A stepped steel liner is cast into a thick wall as a doorway. This part is the foot of one of its sides and joins it to the sills below.

x is from the wall's outer face, negative into the wall; y is from the doorway's centre.
- Liner side, 6 thick, inner face at y 615 up to x −1,595, 715 up to −805, then 815. Nothing may stand inside these faces.
- Sill holes for M12: y 744, four at 160 pitch about x −1,995; y 844, three at 340 about −1,277.5; y 944, three at 320 about −382.5.
- Folded end frames reach y 825 at x −2,409 to −2,364, and y 1,020 at −45 to 0.
- Post foot 100 × 180, centred on x 50, y 922; a row of cables 26 mm across rises inside it at x 55, y 890.
- Wet concrete pushes the side's foot inward with 8 kN/m.
- Both hands of the doorway are needed: 24 a year.

Three separate strips would have to be lined up at each step before welding. One plate, 2,509 long and 405 across, sets all three stages, both end frames and the post in register from a single laser program.

It is S235, 10 mm thick, heavier than the 6 mm sides so that their welds pull it out of flat less. The inner edge follows the liner's inner faces exactly. The outer edge steps with the sills and runs 22 mm beyond each row of bolts, then widens to carry the end frames and the post's foot.

The inward push is 8 × 2.4 = 19 kN, about 2 kN on each of ten M12 bolts. Their holes are 13.5 mm, which allows for welded sills. A 30 mm hole at x 55, y 890 lets the cables up with room for a bushing.

The plate is flat and has no countersinks, so the same piece turned over serves the other side.

CAD program (build123d, mm):

```python
"""Base flange."""

from functools import cache
from build123d import *

STAGES = range(3)  # from the bunker outward
CLEARANCE = {4: 4.5, 5: 5.5, 6: 6.6, 8: 9, 10: 11, 12: 13.5, 16: 16.5, 20: 22}
STAGE = 790
WALL = 3 * STAGE
GAP = 15  # round the shut plug, whose shoulders overlap the liner's steps by 85
PLUG_HALF = (600, 700, 800)
LINER_T = 6
FLANGE_T = 10
LINER_IN = [half + GAP for half in PLUG_HALF]
LINER_OUT = [half + LINER_T for half in LINER_IN]
LINER_X = (-WALL, -2 * STAGE - GAP, -STAGE - GAP)
SILL, SILL_OUT, SILL_BOLT_OUT = (120, 50, 6), 95, 28
SILL_X = (-2300, -1690, -865, 100)
SILL_L = [b - a for a, b in zip(SILL_X, SILL_X[1:])]
SILL_BOLTS = ((4, 160), (3, 340), (3, 320))  # count, pitch
CABLE_WAY_D, CABLE_WAY = 30, (55, 890)  # up from the sill into each post
END_HALF, MOUTH_HALF, JAMB_LIP = 825, 1020, 45


def spaced(count, pitch, middle):
    return [middle + (k - (count - 1) / 2) * pitch for k in range(count)]


def holes(plane, d, points, depth=None):
    """Holes square to a plane, in the part that is being built."""
    with Locations(plane), Locations(*points):
        Hole(d / 2, depth)


def sill_bolts(stage):
    """x of the bolts, and their distance from the doorway's centre."""
    return [(x, LINER_OUT[stage] + SILL_OUT + SILL_BOLT_OUT) for x in spaced(*SILL_BOLTS[stage], SILL_X[stage] + SILL_L[stage] / 2)]


@cache
def make_base_flange():
    edge = [half + SILL_OUT + SILL[1] for half in LINER_OUT]
    start = -WALL + LINER_T - JAMB_LIP
    with BuildPart() as flange:
        with BuildSketch():
            Polygon((start, LINER_IN[0]), (LINER_X[1], LINER_IN[0]), (LINER_X[1], LINER_IN[1]), (LINER_X[2], LINER_IN[1]), (LINER_X[2], LINER_IN[2]),
                    (SILL_X[3], LINER_IN[2]), (SILL_X[3], MOUTH_HALF), (-JAMB_LIP, MOUTH_HALF), (-JAMB_LIP - 40, edge[2]), (SILL_X[2], edge[2]),
                    (SILL_X[2], edge[1]),
                    (SILL_X[1], edge[1]), (SILL_X[1], edge[0]), (SILL_X[0] + 40, edge[0]), (SILL_X[0] - 40, END_HALF), (start, END_HALF), align=None)
        extrude(amount=FLANGE_T / 2, both=True)
        holes(Plane.XY, CLEARANCE[12], [bolt for stage in STAGES for bolt in sill_bolts(stage)])
        holes(Plane.XY, CABLE_WAY_D, [CABLE_WAY])
    return flange.part


result = make_base_flange()
```
